- Holds a drone's folding arm against its stop, open or folded. Four in each aircraft, 800,000 a year.
- Datum: the hinge axis, and the underside of the arm's root at z 0 (mm).
- Fixed post: 5.6 across, with 120° grooves 0.8 deep, each 7° past a stop. Below z 1.3 a plain 5.5 mm journal takes its place.
- Lane in the arm, pointing at the axis: 3.0 wide, narrowing to 2.1 nearer than 5 mm from the axis, open from z 1.1 to 5.35.
- Spring: 2.8 outside, 1.9 inside, ending 10.5 from the axis, 10.5 N.
- The arm is fitted with plunger and spring already in it. The post then enters from above, its tip chamfered to 4.8 across, and must push the plunger back by itself.
- It slides each time the arm is folded, dry and without grease.

Dry sliding under a spring asks for acetal, and 800,000 a year asks for moulding.

**Nose.** A 1 mm radius rests on one flank of the groove, with its centre 3.42 mm from the axis. The spring then turns the arm onto its stop with 10.5 × 3.42 × cot 53° = 27 N·mm, before friction. The nose is cut away below z 1.9 to pass over the journal.

**Body.** At 2.9 mm wide it has 0.1 mm of play in the lane. Shoulders 5.4 mm from the axis meet the lane's step after 0.4 mm of travel, so the spring cannot throw the plunger out before the post is there.

**Ramp.** In that position the nose reaches to 2.0 mm from the axis, and the post's tip has a radius of 2.4 mm. A 0.6 mm ramp on the nose's upper edge starts outside that radius, so the post wedges the plunger back.

**Peg.** A tapered peg, 1.8 mm at its root, centres the spring. The gate is on its end, away from every sliding face.

CAD program (CadQuery, mm):

```python
"""Detent plunger."""

import math
import cadquery as cq

POST_D = 5.6
JOURNAL = 1.3
NOTCH, NOTCH_ANGLE, PAST_STOP, NOSE_R = 0.8, 120, 7, 1  # the groove lies past the stop, so that the plunger presses the arm against it
NOSE_AT = ((POST_D / 2 - NOTCH) * math.sin(math.radians(NOTCH_ANGLE / 2)) + NOSE_R) / math.sin(math.radians(NOTCH_ANGLE / 2 - PAST_STOP))
PLUNGER_W = 2.9
PLUNGER_Z = (1.25, 5.2)
PLUNGER_RAMP = 0.6
PLUNGER_SHOULDER = 5.4
PLUNGER_END = 10.5
PLUNGER_PEG = 2

(low, high), tip, half = PLUNGER_Z, NOSE_AT - NOSE_R, PLUNGER_W / 2

body = (
    cq.Workplane("XY", origin=(0, 0, low))
    .moveTo(NOSE_AT, -NOSE_R)
    .lineTo(PLUNGER_SHOULDER, -NOSE_R)
    .lineTo(PLUNGER_SHOULDER, -half)
    .lineTo(PLUNGER_END, -half)
    .lineTo(PLUNGER_END, half)
    .lineTo(PLUNGER_SHOULDER, half)
    .lineTo(PLUNGER_SHOULDER, NOSE_R)
    .lineTo(NOSE_AT, NOSE_R)
    .threePointArc((tip, 0), (NOSE_AT, -NOSE_R))
    .close()
    .extrude(high - low)
)

# the nose passes over the journal
journal_gap = cq.Workplane("XY", origin=(0, -half, 0)).box(POST_D / 2 + 0.5, PLUNGER_W, JOURNAL + 0.6, centered=False)

# the post's tip pushes it back
ramp = (
    cq.Workplane("XZ")
    .polyline([(tip - 0.2, high - PLUNGER_RAMP - 0.2), (tip + PLUNGER_RAMP, high), (tip - 0.2, high)])
    .close()
    .extrude(half, both=True)
)

peg = (
    cq.Workplane("XZ", origin=(PLUNGER_END, 0, sum(PLUNGER_Z) / 2))
    .polyline([(0, 0), (PLUNGER_PEG, 0), (PLUNGER_PEG, 1.5 / 2), (0, 1.8 / 2)])
    .close()
    .revolve(360, (0, 0), (1, 0))
)

result = body.cut(journal_gap).cut(ramp).union(peg)
```
